A robot's front leg swings on this upright pin. The pin belongs permanently to an arm plate on top of the leg. Heights are from the plate's top face.

- The plate is 10 mm thick, of weldable structural steel, with a 25.2 mm hole. Below it is the inside of the leg, 74 × 54 mm free.
- The pin turns in two flanged bushes, bore 25 mm, each 21.5 mm long. Their outer flange faces are at +26.5 and +114.5 mm; the flanges are 35 mm in diameter.
- An M16 × 1.5 lock nut, 19.6 mm high, on a 3 mm washer keeps the leg from dropping out. It is tightened to 50 N m, yet the leg must turn freely.
- The wheel meets the ground 382 mm below and 105 mm outboard: 1,500 N up and 500 N sideways together.
- 40 a year, for muddy fields.

Permanent means welded, so I choose S355, which welds to the plate without preheating. An 18 mm tail passes through the plate and stands out 8 mm below, so it can be welded from both sides.

A 34 mm collar carries the lower bush's flange at +26.5 mm. The journal is 24.96 mm, for a running fit. Its upper shoulder lies at 114.9 mm, 0.4 mm above the top flange. The nut tightens its washer against that shoulder and not against the bush, so the leg stays free.

The moment at the lower bush is 500 N × 0.42 m + 1,500 N × 0.105 m = 367 N m. On this diameter that makes 240 MPa, about 70 % of yield. It is the most heavily stressed spot, and I accept it for a rare jolt.

The tail is turned first, then journal and thread against the tailstock.

The model, in build123d:

```python
"""Kingpin."""

from build123d import *

NUT_THREAD = 16
RELIEF_D = 13.6
RELIEF_W = 3
ARM_TOP = 382
KINGPIN_D, KINGPIN_PLAY, COLLAR_D, KINGPIN_TAIL = 25, 0.04, 34, 18
HEAD_Z = 410
HEAD_H = 85
KING_BUSH = (25, 28, 21.5, 35, 1.5)  # bore, outside, length, flange, its thickness
END_PLAY = 0.4
KINGPIN_COLLAR = HEAD_Z - KING_BUSH[4] - ARM_TOP
KINGPIN_SHOULDER = HEAD_Z + HEAD_H + KING_BUSH[4] + END_PLAY - ARM_TOP
KINGPIN_END = KINGPIN_SHOULDER + 26


def spun(profile, plane=Plane.XZ, mode=Mode.ADD):
    """A profile of (radius, height) points, revolved about the plane's upright axis."""
    with BuildSketch(plane) as half:
        with BuildLine():
            Polyline(*profile, close=True)
        make_face()
    revolve(half.sketch, axis=Axis(plane.origin, plane.y_dir), mode=mode)


def threaded_end(shoulder, end):
    """Profile of a shaft's M16 x 1.5 end with its relief."""
    return [(RELIEF_D / 2, shoulder), (RELIEF_D / 2, shoulder + RELIEF_W), (NUT_THREAD / 2, shoulder + RELIEF_W),
            (NUT_THREAD / 2, end - 1), (NUT_THREAD / 2 - 1, end), (0, end)]


tail, pin, collar = KINGPIN_D / 2, (KINGPIN_D - KINGPIN_PLAY) / 2, COLLAR_D / 2
with BuildPart() as kingpin:
    spun([(0, -KINGPIN_TAIL), (tail - 1, -KINGPIN_TAIL), (tail, 1 - KINGPIN_TAIL), (tail, 0), (collar, 0), (collar, KINGPIN_COLLAR),
          (pin, KINGPIN_COLLAR),
          (pin, KINGPIN_SHOULDER - 1), (pin - 1, KINGPIN_SHOULDER), *threaded_end(KINGPIN_SHOULDER, KINGPIN_END)])

result = kingpin.part
```
